Holds two batteries down in a cart that rolls over pipe joints. We build 150 carts a year, with one of these in each.

Datum: midway between the batteries, level with their tops.
- The batteries stand side by side with an 11 mm gap between them, and are 350 mm long.
- Two M6 rods come up through the gap, 80 mm ahead and 80 mm behind. Nuts pull down on this part.
- The terminals, with boots 24 mm across, are 139 mm left and right and 135 mm ahead and behind. The part must not be able to touch two of them at once, even when it is dropped in crooked.
- A jolt may lift both batteries with 400 N in all.
- Damp air with traces of acid. It is taken off at every battery change.

A clamp that can bridge two terminals would short a battery, so length comes first. The nearest terminals are 270 mm apart, and 200 mm can't reach from one to the other.

Under 400 N, spread along the clamp and held by rods 160 mm apart, the bending moment at mid-length is 6 N m. A flat 2 mm strip, 70 mm wide, would see 129 MPa and bow visibly. Folding up a 16 mm lip along each side makes it a channel and brings the stress to about 22 MPa. The lips point upward, so the flat face lies on the cases.

The 70 mm width gives each battery about 25 mm of flat bearing beyond the gap. Two 6.6 mm holes take the rods.

It is laser-cut from DC01, folded twice and zinc-plated. Plating suits a part that is clamped under nuts again and again, where paint would chip.

The model, in build123d:

```python
"""Battery clamp."""

from build123d import *

SHEET = 2
PLATE = 6
CLEAR = {3: 3.4, 4: 4.5, 5: 5.5, 6: 6.6, 8: 9, 10: 11, 14: 15.5}  # clearance holes
BATTERY_Y = 1025
STRAP_YS, CLAMP = (BATTERY_Y - 80, BATTERY_Y + 80), (70, 200, 16)  # too short to bridge two posts


def circles(points, d, plane=Plane.XY):
    with BuildSketch(plane, mode=Mode.PRIVATE) as sketch:
        with Locations(*points):
            Circle(d / 2)
    return sketch.sketch


def holes(points, d, plane=Plane.XY, depth=2 * PLATE):
    """Round holes that reach so deep to both sides of the plane."""
    extrude(circles(points, d, plane), amount=depth, both=True, mode=Mode.SUBTRACT)


def mitre(corner, before, after, a, b):
    """The corner of two edges with these normals, once they are moved by a and b."""
    c = before.dot(after)
    return corner + before * ((a - c * b) / (1 - c * c)) + after * ((b - c * a) / (1 - c * c))


def folded(points, t, plane=Plane.XY):
    """Section of a folded sheet that lies to the left of the points; the inside radius is one thickness."""
    face = [Vector(*p) for p in points]
    ways = [(b - a).normalized() for a, b in zip(face, face[1:])]
    lefts = [Vector(-w.Y, w.X) for w in ways]
    back = [face[0] + lefts[0] * t, *[mitre(p, m, n, t, t) for p, m, n in zip(face[1:], lefts, lefts[1:])], face[-1] + lefts[-1] * t]
    with BuildSketch(plane, mode=Mode.PRIVATE) as sketch:
        Polygon(*face, *back[::-1], align=None)
        for k in range(1, len(face) - 1):
            inner, outer = (back[k], face[k]) if ways[k - 1].cross(ways[k]).Z > 0 else (face[k], back[k])
            fillet(sketch.vertices().sort_by_distance(inner)[0], t)
            fillet(sketch.vertices().sort_by_distance(outer)[0], 2 * t)
    return sketch.sketch


width, length, lip = CLAMP
with BuildPart() as clamp:
    extrude(folded([(-width / 2, lip), (-width / 2, 0), (width / 2, 0), (width / 2, lip)], SHEET, Plane.XZ), amount=length / 2, both=True)
    holes([(0, y - BATTERY_Y) for y in STRAP_YS], CLEAR[6])

result = clamp.part
```
